Design the housing for the downward sensors of a delivery drone, under its nose.

- It holds a landing camera, with a body 22 mm in diameter and 22 mm long and a lens 16 mm in diameter that stands 3 mm proud, and a height lidar of 20 x 12 x 10 mm. Both look straight down.
- Datum: the plane of the lens's front, heights upward, on the pod's vertical axis.
- Above, a bracket offers a round spigot, 41.8 mm in diameter, whose lower end is at 38 mm; its shoulder is at 44 mm.
- The pod passes the belly skin through a round hole of 46.4 mm.
- Leads leave upward.
- Rain, spray and grit from the landing pad; no load but its own contents, about 20 g.
- 100 aircraft a year, one each.

Two sensors side by side decide the inside. The camera sits 7.5 mm to one side of the axis and the lidar 10.5 mm to the other, which leaves 1 mm between them. Both fit a 42 mm bore, and that bore also slips over the spigot for 6 mm, up to the shoulder. With a 2 mm wall the outside is 46 mm, so the skin's hole keeps 0.2 mm all round for glue.

The floor is 3 mm thick, as long as the lens stands proud, so the lens ends flush and the floor's rim shields it. The lens has a 16.4 mm hole. The lidar looks through a slot of 17 x 8 mm, smaller than its case, which therefore rests on the floor. Silicone beds both and keeps water out.

I print it in PA12: a plain cup, but 100 a year do not pay for a mould. The lower edge is rounded to 5 mm.

The part in FreeCAD (millimetres):

```python
"""Chin pod."""

import FreeCAD as App
import Part
from FreeCAD import Vector

BOND = 0.2  # glue line
CHIN_D = 46
CHIN_H = 44
CHIN_WALL = 2
LENS_D = 16
LENS_L = 3
LANDING_CAMERA_Y, LIDAR_Y, LIDAR = -7.5, 10.5, (20, 12, 10)  # in the chin pod


def slot(length, width, height, y):
    """A round-ended slot along x, centred on x = 0, standing on z = 0."""
    r = width / 2
    x = length / 2 - r
    edges = [
        Part.LineSegment(Vector(-x, y - r, 0), Vector(x, y - r, 0)).toShape(),
        Part.Arc(Vector(x, y - r, 0), Vector(x + r, y, 0), Vector(x, y + r, 0)).toShape(),
        Part.LineSegment(Vector(x, y + r, 0), Vector(-x, y + r, 0)).toShape(),
        Part.Arc(Vector(-x, y + r, 0), Vector(-x - r, y, 0), Vector(-x, y - r, 0)).toShape(),
    ]
    return Part.Face(Part.Wire(edges)).extrude(Vector(0, 0, height))


pod = Part.makeCylinder(CHIN_D / 2, CHIN_H)
pod = pod.makeFillet(5, [e for e in pod.Edges if e.CenterOfMass.z < 0.01])
pod = pod.cut(Part.makeCylinder(CHIN_D / 2 - CHIN_WALL, CHIN_H, Vector(0, 0, LENS_L)))
pod = pod.cut(Part.makeCylinder(LENS_D / 2 + BOND, LENS_L, Vector(0, LANDING_CAMERA_Y, 0)))
pod = pod.cut(slot(LIDAR[0] - 3, LIDAR[1] - 4, LENS_L, LIDAR_Y))

result = pod
Part.show(result)
```
